A lug wrench is stowed on a vehicle bracket between a steel hinge and an upright sheet tab. Something soft on the tab has to take out the rattle.

- The tab is 23 mm wide and 2.5 mm thick, and straight for 19 mm above its bend.
- The wrench's round shank, 12.7 mm in diameter, runs along the tab's width, 2.0 mm from its face. Its axis is about 4 mm above the start of the straight part.
- When the clamp beside it closes, the shank is pushed closer, to 1.3 mm at worst.
- The part must stay on while the wrench is slid in and out, and go on by hand without glue or fasteners.
- Conditions: mud, salt water, −30 to 80 °C.
- 50,000 a year, at very low cost.

A tube stretched over the tab needs no fixing and has no wrong way round. Its free bore is a flat oval of 21.5 × 2.5 mm, about 46 mm round, while the tab measures 51 mm round. The rubber is stretched by about 11 % and grips by itself.

The wall is 2.5 mm, a little less once stretched, so the 2.0 mm gap squeezes it by 0.4 to 0.5 mm. With the clamp shut, at worst 1.3 mm is left, about half the wall, which a soft rubber of 50 Shore A can take. A 2 mm wall, thinned by the stretch, would leave the shank loose with the clamp open.

EPDM suits the weather and the temperature range. The height of 19 mm covers the tab's straight part and stops at the bend.

One even wall and a constant section mean that the sleeve can be extruded as a long tube and simply cut to length, with no mould for each piece.

CAD program (CadQuery, mm):

```python
"""Sleeve."""

import cadquery as cq

T, BEND_R = 2.5, 2.5
OUTER_R = BEND_R + T
TAB_TOP = 24
SLEEVE_L, SLEEVE_WALL, SLEEVE_H = 26.5, 2.5, TAB_TOP - OUTER_R
SLEEVE_W = T + 2 * SLEEVE_WALL

result = (
    cq.Workplane("XY")
    .slot2D(SLEEVE_L, SLEEVE_W)
    .slot2D(SLEEVE_L - 2 * SLEEVE_WALL, T)
    .extrude(SLEEVE_H)
)
```
